The boom's shoulder turns on a fixed 50 mm pin. Your part holds that pin in the slewing head and must stop it from turning or creeping out.

Datum is the pin's axis at the middle of the head's upright plate. The plate is 20 thick and can be cut to suit you. On either side a bronze bush in the boom's cradle turns on the pin, and the faces of their flanges stand 57 from the datum. The pin has a round seat in its flank, 12.5 across, 36 from the middle. Around the axis there is free room to a radius of 150.

The boom's drive pulls on the pin with up to 140 kN, square to its axis. Silt and water reach the joint. A dozen a year.

The bush flanges leave 114 between them. I make the boss 113 long, so it has 0.5 play on each side and also keeps the cradle central. Using the full length holds the pin's pressure to 140,000 / (50 × 113) = 25 MPa.

It is turned from S355 hollow bar, 100 outside, passes through the upright plate and is welded on both faces. The wall of 25 stands the welding and gives an M12 thread two diameters of depth.

That thread runs in from the side, 36 from the middle, to meet the seat in the pin: one screw stops both turning and creeping. It lies 26 from the plate's face, clear of the weld.

Welding pulls a bore out of round. So it is turned 0.4 small and ground to 50 afterwards.

CAD program (build123d, mm):

```python
"""Pivot boss. z runs along the pin's axis from one end face; the middle of the upright plate lies at z = 56.5."""

from build123d import *

pin_d = 50
boss_d = 100
boss_l = 113
X = Vector(1, 0, 0)
Z = Vector(0, 0, 1)


def frame(x, y, z, z_dir=Z, x_dir=None):
    return Plane((x, y, z), x_dir=x_dir, z_dir=z_dir).location


def outline(points):
    """A polygon; a third number rounds that corner."""
    with BuildSketch() as sketch:
        Polygon(*(p[:2] for p in points), align=None)
        for x, y, r in (p for p in points if len(p) == 3):
            fillet(sketch.vertices().sort_by_distance((x, y, 0))[0], r)
    return sketch.sketch


def half_section(points):
    """The (radius, z) outline of a turned piece."""
    return Plane.XZ * outline(points).face()


def holes(d, places, depth=None):
    with Locations(*places):
        Hole(d / 2, depth)


boss_bore = [(pin_d / 2 + 1, boss_l), (pin_d / 2 - 0.2, boss_l - 1.2), (pin_d / 2 - 0.2, 1.2), (pin_d / 2 + 1, 0)]  # as turned; it is ground to size after welding
lock_offset = 36

with BuildPart() as part:
    revolve(half_section([*boss_bore, (boss_d / 2, 0), (boss_d / 2, boss_l)]), Axis.Z)
    holes(pin_d, [(0, 0)])
    holes(12, [frame(boss_d / 2, 0, boss_l / 2 + lock_offset, X)], boss_d / 2)

result = part.part
```
